Five of these gears make the output stage of a small planetary drive, 15,000 a year.

- Sun: 25 teeth, module 0.6, 20-degree involute. Ring: 55 teeth, fixed. Both are hardened or sintered steel.
- The gears run on a 12 mm radius about the drive's axis, on hardened pins of 3 mm that stand 7.3 mm out of the output flange.
- Axial room: 7.7 mm between the output flange and the input carrier, which turn at different speeds.
- Output torque peaks at 3.1 N m and pulses with each stroke of a pump.
- Each gear turns on its pin at about 10,000 rpm, in grease, for some three seconds at a time.
- Backlash of about 0.08 mm in each mesh, half of it taken from this gear.

Sun and ring leave no choice of teeth: (55 - 25) / 2 = 15, at module 0.6. What is open is width, bearing and material.

I make it 7 mm wide, which uses the pin's length and leaves 0.7 mm of end play in all. Shared by five, the torque loads each pin with 3,100 / (12 x 5) = 52 N and each tooth with 26 N. Even if one gear carried everything, a tooth would see 130 N, or about 110 MPa at its root.

Loads this low suit sintered steel, and with 15,000 a year a press tool pays. The outline is constant along the pressing axis, so the teeth need no cutting. The gear is then hardened, and its bore honed to 3.05 mm to run plain on the pin. Between bore and tooth root 2.2 mm of metal remains. The teeth are 0.04 mm thin at the pitch circle, which is this gear's half of the backlash.

The model, in CadQuery:

```python
"""Planet."""

import math
import cadquery as cq

PLANET_PLAY = 0.05
MODULE = 0.6
PLANET_TEETH = 15
BACKLASH = 0.08
PLANET_W = 7
PIN_D = 3


def gear_outline(teeth, tip=1, root=1.25, thin=BACKLASH / 2):
    """Involute teeth of 20 degrees, the first on x."""
    pitch = MODULE * teeth / 2
    base, low, high = pitch * math.cos(math.radians(20)), pitch - root * MODULE, pitch + tip * MODULE

    def involute(r):
        a = math.acos(min(base / r, 1))
        return math.tan(a) - a

    def half(r):
        return (math.pi * MODULE / 2 - thin) / (2 * pitch) + involute(pitch) - involute(r)

    def at(r, a):
        return (r * math.cos(a), r * math.sin(a))

    flank, step = (max(base, low), pitch, high), 2 * math.pi / teeth
    outline = cq.Workplane("XY").moveTo(*at(flank[0], -half(flank[0])))
    for a in (k * step for k in range(teeth)):
        up, down = ([at(r, a + s * half(r)) for r in flank] for s in (-1, 1))
        outline = (
            outline.threePointArc(up[1], up[2])
            .lineTo(*down[2])
            .threePointArc(down[1], down[0])
            .threePointArc(
                at(low - 0.05 * (low >= base), a + step / 2),
                at(flank[0], a + step - half(flank[0])),
            )
        )
    return outline.close()


journal = PIN_D

planet = (
    gear_outline(PLANET_TEETH)
    .extrude(PLANET_W)
    .faces(">Z")
    .workplane(origin=(0, 0, PLANET_W))
    .hole(journal + PLANET_PLAY)
)

result = planet
```
